Between a grinding spindle and its backing pad goes an exchangeable arbor; 400 a year, plus spares.

All heights run down from the spindle shaft's end face. The shaft is 25 mm across, with flats 22 across and 6 high at its end for a spanner, and has a ground bore of 14, 15 deep, with an M12 thread beyond it. The pad's upper face is to lie 35 below. It screws on with M14, and a clamp nut under the disc uses the same thread. The nut's lower face is at 54.9 and the disc's working face at 56; nothing may touch the work.

The disc is pressed with 250 N, often on its rim, 57.5 mm from the axis, while it turns at 10,000 rpm, clockwise seen from above. It must run true, come off with ordinary spanners and not work loose. Grinding dust and damp hands are normal.

A rim load on a turning shaft is reversed bending, 250 N × 57.5 mm = 14.4 Nm at every turn, so the shape has to be smooth and the joint stiff.

A pilot of 13.99, ground, centres the arbor in the bore. The M12 thread only pulls: 30 Nm gives about 12 kN, which presses a 21.8 mm collar on the shaft's face. That joint would open at about 45 Nm, so the collar bears the bending and the thread does not. Both threads are right-handed, so the cut tightens them. A collar of 24 would stay shut up to about 50 Nm, but it would stand out 1 mm past the shaft's flats and leave a spanner only their 6 mm, while an ordinary one of 22 is about 8 thick. At 21.8 the collar lets the spanner reach down over it.

Below the collar a 12 mm neck sees 14.4 Nm / 170 mm³ = 85 MPa, and 2.5 mm blends at both ends keep the peaks low. A 22 mm hub follows, with flats 19 across for a spanner; its lower face is the pad's seat. The 11 mm undercut beneath sees at most 110 MPa, leaving aside its corners. Left as sharp as a tool tip of 0.2 mm cuts them, these would see peaks of about 310 MPa at every turn; both are rounded to 1 mm, which brings the peaks down to about 200. The M14 thread ends at 54.9, level with the nut and 1.1 short of the work.

It is turned from 42CrMo4 and zinc plated against damp. The pilot and the collar's upper face are ground after plating: 8 µm of zinc a side would make the pilot 14.006, too big for the bore.

The model, in FreeCAD:

```python
"""Arbor. z points up and the spindle shaft's end face is at z = -145, so a height h below that face is z = -145 - h."""

import math
import FreeCAD as App
import Part
from FreeCAD import Vector

LEAD = -0.5  # lead-in chamfer
SLIP = 0.01
NOSE_BOTTOM = -138
SPINDLE_FACE = NOSE_BOTTOM - 7
ARBOR_SEAT_FLOOR, ARBOR_SEAT_D = SPINDLE_FACE + 15, 14  # as for a grinding quill: a ground pilot centres the arbor, and its collar, drawn up with 30 Nm, bears the bending
PAD_TOP = -180
DISC_BOTTOM = -201
DISC_DISH = 4.6
PAD_THREAD = 14
NUT_SEAT = DISC_BOTTOM + DISC_DISH
NUT_FLANGE = 3.5


def sketch(outline):
    """The face of an outline of (radius, z, r) with square corners: r > 0 rounds a corner, r < 0 chamfers it."""
    corners = []
    for before, corner, after in zip([outline[-1], *outline], outline, [*outline[1:], outline[0]]):
        p, r = Vector(corner[0], 0, corner[1]), corner[2] if len(corner) > 2 else 0
        a, b = ((Vector(q[0], 0, q[1]) - p).normalize() for q in (before, after))
        middle = p + (a + b) * (r * (1 - math.sqrt(0.5)))
        corners.append((p + a * abs(r), middle, p + b * abs(r), r))
    edges = []
    for (start, middle, end, r), following in zip(corners, [*corners[1:], corners[0]]):
        if r > 0:
            edges.append(Part.Arc(start, middle, end).toShape())
        elif r < 0:
            edges.append(Part.LineSegment(start, end).toShape())
        edges.append(Part.LineSegment(end, following[0]).toShape())
    return Part.Face(Part.Wire(edges))


def turned(profile):
    return sketch(profile).revolve(Vector(0, 0, 0), Vector(0, 0, 1), 360)


def stepped(start, steps):
    """The profile of a shaft: steps are (diameter, end)."""
    profile = []
    for d, end in steps:
        profile += [(d / 2, profile[-1][1] if profile else start), (d / 2, end)]
    return [(*profile[0], LEAD), *profile[1:-1], (*profile[-1], LEAD), (0, profile[-1][1]), (0, start)]


ARBOR_THREAD_D, ARBOR_THREAD_LENGTH = 12, 16
ARBOR_END, ARBOR_HUB, ARBOR_COLLAR, ARBOR_FLATS, ARBOR_SHANK, ARBOR_BLEND = NUT_SEAT - NUT_FLANGE, PAD_TOP + 10, SPINDLE_FACE - 4, 19, 12, 2.5
ARBOR_UNDERCUT, UNDERCUT_BLEND = 11, 1
ARBOR_BLENDS = {ARBOR_SHANK / 2: ARBOR_BLEND, ARBOR_UNDERCUT / 2: UNDERCUT_BLEND}  # by radius: the corners that are bent at every turn
ARBOR_STEPS = [(PAD_THREAD, PAD_TOP - 3.5), (ARBOR_UNDERCUT, PAD_TOP), (22, ARBOR_HUB), (ARBOR_SHANK, ARBOR_COLLAR), (21.8, SPINDLE_FACE),  # the shaft's spanner of 22 reaches over the collar
               (ARBOR_SEAT_D - SLIP, ARBOR_SEAT_FLOOR - 1), (9.4, ARBOR_SEAT_FLOOR + 2), (ARBOR_THREAD_D, ARBOR_SEAT_FLOOR + ARBOR_THREAD_LENGTH)]
ARBOR = [(*p, ARBOR_BLENDS[p[0]]) if p[0] in ARBOR_BLENDS and p[1] <= ARBOR_COLLAR else p for p in stepped(ARBOR_END, ARBOR_STEPS)]

part = turned(ARBOR)
for x in (ARBOR_FLATS / 2, -ARBOR_FLATS / 2 - 20):
    part = part.cut(Part.makeBox(20, 2 * ARBOR_FLATS, ARBOR_HUB - PAD_TOP, Vector(x, -ARBOR_FLATS, PAD_TOP)))

result = part
Part.show(result)
```
